A camera looks straight down through the floor plate of a mobile robot and reads 30 mm codes, up to 10 mm off centre. Design its bracket; we need 300 a year. Zero is the camera's axis at the plate's upper face, which is 30 mm above the ground.

- The opening in the plate is 56 mm square, centred on the axis.
- Two M4 threads in the plate lie 34.5 mm behind the axis and 8 mm to either side.
- The camera's body is 29 mm square and weighs 80 g. Its rear side has two M3 threads, 7 mm deep and 18 mm apart, 63 mm up.
- The lens ends 30 mm above the plate. The body's top is at 78 mm, where the lead leaves.

Drive motors end 30 mm to either side. The robot shakes over 5 mm steps.

The camera weighs little, so the bracket has to be stiff and keep out of the picture.

A single angle in 3 mm S235 does it: laser-cut, bent once and zinc plated. The upright stands 14.5 mm behind the axis, flat against the camera's rear side, and is 74 mm high, which leaves the lead free. It is 29 mm wide, the same as the camera, and so stays 15 mm from the motors.

The foot runs 28 mm back, over the edge of the opening and on to solid plate, where two M4 screws hold it. Its rounded heel cuts the view on that side no closer than 26 mm from the axis at ground level. A code that lies square to the robot and 10 mm off centre reaches 25 mm, so it is still seen whole.

M3 screws of 8 mm pass the sheet and enter the camera by 5 mm.

The model, in CadQuery:

```python
"""Floor camera bracket."""

import cadquery as cq

BASE_Z = 22
BASE_T = 8
FLOOR = BASE_Z + BASE_T
CAMERA = 29
CAMERA_L = 30
CAMERA_HOLES = 18
DOWN_CAMERA_Z = 108
MAST_T = 3
CLEAR = {3: 3.4, 4: 4.5, 5: 5.5, 6: 6.6, 8: 9, 10: 11}
SIDES = (-1, 1)

MAST_SCREWS = [(s * 8, CAMERA / 2 + 20) for s in SIDES]


def camera_bracket(height, camera):
    """An angle whose upright carries a camera's side, at that height, on the centre axis."""
    bracket = (
        cq.Workplane("YZ", origin=(0, CAMERA / 2, 0))
        .polyline([(0, 0), (28, 0), (28, MAST_T), (MAST_T, MAST_T), (MAST_T, height), (0, height)])
        .close()
        .extrude(CAMERA / 2, both=True)
        .edges("|X and <Y and <Z")
        .fillet(2 * MAST_T)
        .edges(cq.selectors.NearestToPointSelector((0, CAMERA / 2 + MAST_T, MAST_T)))
        .fillet(MAST_T)
    )
    mast_holes = cq.Workplane("XY").pushPoints(MAST_SCREWS).circle(CLEAR[4] / 2).extrude(MAST_T)
    camera_holes = (
        cq.Workplane("XZ", origin=(0, CAMERA / 2, 0))
        .pushPoints([(s * CAMERA_HOLES / 2, camera) for s in SIDES])
        .circle(CLEAR[3] / 2)
        .extrude(-MAST_T)
    )
    return bracket.cut(mast_holes).cut(camera_holes)


result = camera_bracket(DOWN_CAMERA_Z - 4 - FLOOR, DOWN_CAMERA_Z - CAMERA_L / 2 - FLOOR)
```
